Joins an upright cable tube to the side of a round cap on a camera head's tilt axis.

- The cap is 80 mm across with a 9 mm wall, and has a radial 12 mm hole. Datum: the cap's surface at that hole.
- The tube is 14 mm outside and 11 mm inside. Its lower end stands 3 mm above the datum; further up, other parts guide it.
- An 8 mm cable loom runs down the tube and through the hole, and mustn't chafe.
- The tube must come out for service; the foot may stay on the cap.
- Load: the tube's own weight and a tug on the loom.
- One per head, 20 a year.

The foot has two ends. Below, an 11.94 mm spigot fills the 12 mm hole through the full wall and is glued there, over about 320 mm². Above, a 21 mm body, 16 mm high, has a 14.2 mm socket for the tube, with a floor 3 mm up on which the tube stands. An M3 set screw at 10 mm height holds it, so the tube can be pulled for service.

A 9 mm bore runs through for the 8 mm loom, and its edges are chamfered at both ends.

The body's underside is flat and the cap is round, so they touch along a line, with a gap of up to 1.4 mm at the sides. The spigot does the holding, and a plain turned part stays cheap. It is 6061 bar, with the screw's hole drilled and tapped afterwards.

The model, in CadQuery:

```python
"""Conduit foot."""

import cadquery as cq

CONDUIT_D = 14
CONDUIT_FOOT_H = 16
CONDUIT_SCREW_Z = 10

CONDUIT_FOOT = [(4.5, -8.5), (5, -9), (5.47, -9), (5.97, -8.5), (5.97, 0), (10.5, 0), (10.5, CONDUIT_FOOT_H - 0.5), (10, CONDUIT_FOOT_H), (CONDUIT_D / 2 + 0.1, CONDUIT_FOOT_H), (CONDUIT_D / 2 + 0.1, 3), (5, 3), (4.5, 2.5)]

foot = cq.Workplane("XZ").polyline(CONDUIT_FOOT).close().revolve(360, (0, 0, 0), (0, 1, 0))
screw_hole = cq.Workplane("YZ", origin=(0, 0, CONDUIT_SCREW_Z)).circle(3 / 2).extrude(-11)

result = foot.cut(screw_hole)
```
